- Carries four disposable combs, each with eight plastic sleeves, and dips them into well plates. Rods from above enter the sleeves through it.
- Datum: x = 0 at the middle of the four comb rows, y = 0 at the middle of the eight sleeves, y positive to the rear. The frame steps 45 sideways between well columns, so x = 0 stands 22.5 to the left or right of the middle between the two plates.
- Comb rows at x = ±52 and ±106. Sleeves are 5.8 across at 9 pitch and hang from a flange 12.6 wide and 1.5 thick.
- The flange's rounded rear end stops at y = 47, and it has a small locating hole at y = 40.5. Users push combs in from the front with gloves, at 10 N or less, and they must stay put while stirring.
- Rods are 4 across, one over each sleeve.
- Below the rear edge is a support bar centred at y = 52, with M3 threads at x = 0 and ±79 and 2.5 dowels at x = ±68.
- It is wiped with 70% ethanol and lit by UV. Keep it light: a small motor lifts it.
- 300 a year.

Four combs must slide in by hand and end up in line with 32 rods. One milled plate of 6061-T6, anodised, holds all four rows in one piece, so their spacing can't shift in assembly. It is 232 x 102 x 8, with three windows that leave a 20 wide bar along each row and take out weight.

Each bar has a T-slot open to the front. The slot is 13 x 1.8 for the 12.6 x 1.5 flange, above lips 2 thick. The 7 wide neck lets the sleeves through. The lips' front edges slope at 45° to lead the flange in, and the slot's round end is the stop.

An M4 hole at y = 40.5 takes a ball plunger that clicks into the comb's hole. The rods pass 5.5 holes with 0.75 all round. Reamed dowel holes fix the position on the support bar, and three M3 screws only clamp.

CAD program (CadQuery, mm):

```python
"""Sleeve frame."""

import cadquery as cq


def row(count, pitch, middle=0):
    return [middle + (k - (count - 1) / 2) * pitch for k in range(count)]


SIDES = (-1, 1)
CLEAR = {3: 3.4, 4: 4.5, 5: 5.5}
DOWEL_D = 2.5
PITCH = 9
SEATS = row(2, 158)
WELL_Y = row(8, PITCH)
ROWS = [x + s * 3 * PITCH for x in SEATS for s in SIDES]
RODS = [(x, y) for x in ROWS for y in WELL_Y]
FRAME_T = 8
FRAME_BACK = 57
SLEEVE_FRAME_W = 232
SLEEVE_FRONT = -45
SLOT_W, SLOT_H, SLOT_LIP, SLOT_NECK, DETENT_Y = 13, 1.8, 2, 7, 4.5 * PITCH  # T-slot for a comb's flange
FLARE_D, FLARE_Y, FLARE_Z = 12, SLEEVE_FRONT - 4, SLOT_LIP + 0.5  # lead-in on the slot's lips
YOKE_T = 10
FRAME_SCREWS = [(x, FRAME_BACK - YOKE_T / 2) for x in (*SEATS, 0)]
FRAME_DOWELS = [(s * 68, FRAME_BACK - YOKE_T / 2) for s in SIDES]


def panel(width, low, top, radius, x=0):
    return (
        cq.Workplane("XY")
        .box(width, top - low, FRAME_T, centered=(True, True, False))
        .edges("|Z")
        .fillet(radius)
        .translate((x, (low + top) / 2, 0))
    )


def bore(places, d):
    return cq.Workplane("XY").pushPoints(places).circle(d / 2).extrude(FRAME_T)


def ladder(width, front):
    """A plate with a bar along each row of rods."""
    bar = width - 2 * ROWS[-1]
    frame = panel(width, front, FRAME_BACK, 2)
    for a, b in zip(ROWS, ROWS[1:]):
        frame = frame.cut(panel(b - a - bar, front + 7, FRAME_BACK - YOKE_T - 2, 6, (a + b) / 2))
    return frame.cut(bore(FRAME_SCREWS, CLEAR[3])).cut(bore(FRAME_DOWELS, DOWEL_D))


frame = ladder(SLEEVE_FRAME_W, SLEEVE_FRONT)
for width, z, height in ((SLOT_NECK, 0, SLOT_LIP), (SLOT_W, SLOT_LIP, SLOT_H)):
    slots = (
        cq.Workplane("XY", origin=(0, 0, z))
        .pushPoints([(x, SLEEVE_FRONT) for x in ROWS])
        .slot2D(2 * (DETENT_Y - SLEEVE_FRONT) + width, width, 90)
        .extrude(height)
    )
    frame = frame.cut(slots)

flares = (
    cq.Workplane("XY", origin=(0, 0, FLARE_Z))
    .pushPoints([(x, FLARE_Y) for x in ROWS])
    .slot2D(SLOT_NECK + FLARE_D, FLARE_D)
    .extrude(-FLARE_Z, taper=45)
)
frame = frame.cut(flares)
frame = frame.cut(bore(RODS, 5.5))
frame = frame.cut(bore([(x, DETENT_Y) for x in ROWS], 4))

result = frame
```
